- Holds four 300 cc glue barrels on top of a dispenser's travelling head, about 0.5 kg each when full.
- Datum: the line through the barrels' axes, at the top of the head; y to the rear.
- Barrels: 57 across, upright, at x ±45 and ±135.
- Each is clamped from the front by a strap 12 high that ends 0.5 before the datum line. Its two M5 x 45 screws, 34.5 to each side of the barrel, reach 11 past the datum.
- Head: top edge of a plate 87 wide and 12 thick, its middle at y 124, with M5 threads at x ±34.
- A cover of 1.52 sheet wraps the head, 90 wide and from y 38 to 130. It ends level with the plate's top edge and is open there; the rack closes it.
- A valve manifold stands on top: M4 at x ±31, y 103.
- A motor ends 5 below the datum, between barrels and plate.
- Barrels are changed by hand, with glue on the gloves. 60 a year.

Four full barrels hang 124 mm in front of the only place to fix them. One flat T-shaped plate, 12 mm thick, bridges that distance above the motor. Its tail is 90 mm wide. Under 20 N it bends about 20 x 124³ / (3 x 69,000 x 12,960) = 0.014 mm, so thickness is set by the threads and not by stiffness.

The front edge has four half-round seats of 57 mm. It stops 0.5 mm behind the barrels' axes. With the strap's own 0.5 mm that leaves a 1 mm gap, so the screws grip the barrel before the two parts meet.

M5 threads, 12 deep, enter the front edge at mid-thickness. Behind the seats 13.5 mm of metal remains.

Two counterbored M5 screws hold the tail. Tipping about the plate's front edge, the full barrels alone pull each with roughly 200 N, which is little for M5. The rack is milled from 6061-T6 plate and left bare, so glue must be wiped off before it cures. Left as milled, its edges would be sharp where hands change the barrels. So the whole outline has a 0.3 mm chamfer above and below, and the upright corners at the seats and front ends are rounded to 0.5 mm.

The part in build123d (millimetres):

```python
"""Barrel rack."""

from build123d import *

SHEET = 1.52
EDGE_BREAK = 0.3  # where a hand meets a cut edge
G14, G18 = 13.16, 9.73  # ISO 228 pipe threads G1/4 and G1/8
PITCH = {3: 0.5, 4: 0.7, 5: 0.8, 6: 1, 8: 1.25, G18: 0.907, G14: 1.337}
CORE = {3: 2.5, 4: 3.3, 5: 4.2, 6: 5, 8: 6.8, G14: 11.8}
CLEAR = {3: 3.4, 4: 4.5, 5: 5.5, 6: 6.6, 8: 9}
HEAD_BORE = {3: 6, 4: 8, 5: 9.5, 6: 11}
HEADS = 4
BEAM_BED = 229
ARM_TOP = 37
HEAD_W = 87
HEAD_BACK = BEAM_BED - ARM_TOP
Z_PLATE_T = 12
Z_PLATE_MID = HEAD_BACK - Z_PLATE_T / 2
BAR_SINK = 5.5
RACK_T, RACK_D, BARREL_PITCH, BARREL_Y, BARREL_D, RACK_TAIL = 12, 42, 90, 62, 57, 200
BARRELS_X = [BARREL_PITCH * (k - 1.5) for k in range(HEADS)]
STRAP_L = 87
STRAP_SCREW = 34.5
STRAP_GAP = 0.5
RACK_SCREWS = (-34, 34)
RACK_R = 0.5  # upright corners at the front
MANIFOLD_Y = 175
MANIFOLD_SCREWS = (-31, 31)
MANIFOLD_FOOT = (-10, 5)
UP = (0, 0, 1)
DOWN = (0, 0, -1)
RIGHT = (1, 0, 0)
BACK = (0, 1, 0)
SIDES = (-1, 1)
CUT = Mode.SUBTRACT


def facing(point, way):
    """A place at point whose z axis looks along way."""
    return Plane(point, x_dir=BACK if way[0] else RIGHT, z_dir=way).location


def boss(points, way, d, length, mode=Mode.ADD):
    with Locations(*[facing(p, way) for p in points]):
        Cylinder(d / 2, length, align=(Align.CENTER, Align.CENTER, Align.MIN), mode=mode)


def drilled(points, way, d, depth):
    boss(points, way, d, depth, CUT)


def tapped(points, way, size, depth):
    """Blind threads, drilled three pitches deeper."""
    drilled(points, way, size, depth)
    drilled(points, way, CORE[size], depth + 3 * PITCH[size])


def counterbored(points, way, size, through, sink):
    drilled(points, way, CLEAR[size], through)
    drilled(points, way, HEAD_BORE[size], sink)


def outline(corners, plane=Plane.XY):
    """A sketch through corners (x, y) or (x, y, radius)."""
    area = sum(a[0] * b[1] - a[1] * b[0] for a, b in zip(corners, [*corners[1:], corners[0]]))
    with BuildSketch(plane) as sketch:
        Polygon(*[c[:2] for c in corners[::1 if area > 0 else -1]], align=None)
        for x, y, radius in (c for c in corners if len(c) == 3):
            fillet(sketch.vertices().sort_by_distance((x, y, 0))[0], radius)
    return sketch.sketch


def both_sides(half):
    """The corners of one half, and their mirror images about x = 0."""
    return [*half, *[(-c[0], *c[1:]) for c in reversed(half)]]


def break_sides(block, axis, edge):
    """Chamfers round the outermost faces of a milled piece, at both ends of the axis."""
    if edge:
        levels = block.faces().filter_by(axis).group_by(axis)
        chamfer([line for face in levels[0] + levels[-1] for line in face.outer_wire().edges()], edge)


end, tail = BARRELS_X[-1] + STRAP_L / 2, HEAD_W / 2 + SHEET
with BuildPart() as rack:
    extrude(outline(both_sides([(end, STRAP_GAP), (end, RACK_D, 6), (tail, RACK_D, 10), (tail, RACK_TAIL - BARREL_Y, 3)])), RACK_T)
    drilled([(x, 0, 0) for x in BARRELS_X], UP, BARREL_D, RACK_T)
    tapped([(x + s * STRAP_SCREW, STRAP_GAP, RACK_T / 2) for x in BARRELS_X for s in SIDES], BACK, 5, 12)
    counterbored([(x, Z_PLATE_MID - BARREL_Y, RACK_T) for x in RACK_SCREWS], DOWN, 5, RACK_T, BAR_SINK)
    drilled([(x, MANIFOLD_Y + MANIFOLD_FOOT[0] - BARREL_Y, 0) for x in MANIFOLD_SCREWS], UP, 4, RACK_T)
    fillet(rack.edges().filter_by(Axis.Z).group_by(Axis.Y)[0], RACK_R)  # hands pass these corners with each barrel
    break_sides(rack, Axis.Z, EDGE_BREAK)

result = rack.part
```
